- Job: rolls between a fixed pin and the holes of two gear discs, so that the drive's torque passes without sliding at the discs.
- Pin: Ø12.03, with 29.7 mm between its head (Ø15) and the flange that holds it.
- Discs: hardened, 13 thick with 0.5 chamfers at the holes, centred 7 and 23 mm from the flange. Each 22 mm hole moves round the pin on a 3 mm radius.
- Force: up to 1.6 kN from one disc at a time.
- Lost motion matters: keep the total play small, but never let the roller jam.
- Surroundings: packed with grease, sealed in.
- Quantity: 16,000 a year.

A 22 mm hole on a 3 mm throw leaves exactly 16 mm for the roller. It is made 15.9, so 0.1 of play covers errors in the pin circle and the holes. The bore is 12.1, which leaves 0.07 on the pin for grease.

One roller 29 long serves both discs and keeps 0.7 of end play between head and flange.

The wall is only 1.9 mm, the outside rolls under load and the bore slides on the pin, so the part is turned from bearing tube in 100Cr6, hardened, and ground inside and out. Tube saves drilling most of the metal away.

On the 12 mm of hole that touches it, 1.6 kN gives a contact pressure of about 410 MPa, low for hardened steel, because the hole curves round the roller. Edges are chamfered 0.3.

CAD program (build123d, mm):

```python
"""Output roller."""

from build123d import *

OUTPUT_PIN_D = 12
OUTPUT_ROLLER_D, OUTPUT_ROLLER_L = 15.9, 29


def outline(points, plane=Plane.XY):
    """A closed outline on a plane, with its corners rounded."""
    if sum(a[0] * b[1] - a[1] * b[0] for a, b in zip(points, points[1:] + points[:1])) < 0:
        points = points[::-1]
    with BuildSketch(plane) as sketch:
        Polygon(*[p[:2] for p in points], align=None)
        for radius in {p[2] for p in points if len(p) > 2}:
            fillet([sketch.vertices().sort_by_distance((*p[:2], 0))[0] for p in points if p[2:] == (radius,)], radius)
    return sketch.sketch


def section(points):
    return outline(points, Plane.XZ)


def annulus(bore, outside, start, end, edge=0):
    r, big = bore / 2, outside / 2
    if not edge:
        return section([(r, start), (big, start), (big, end), (r, end)])
    inner = [(r + edge, end), (r, end - edge), (r, start + edge), (r + edge, start)] if bore else [(0, end), (0, start)]
    return section([(big - edge, start), (big, start + edge), (big, end - edge), (big - edge, end), *inner])


def bush(bore, outside, length, edge=0.3):
    with BuildPart() as part:
        revolve(annulus(bore, outside, 0, length, edge), Axis.Z)
    return part.part


OUTPUT_ROLLER = (OUTPUT_PIN_D + 0.1, OUTPUT_ROLLER_D, OUTPUT_ROLLER_L)

result = bush(*OUTPUT_ROLLER)
```
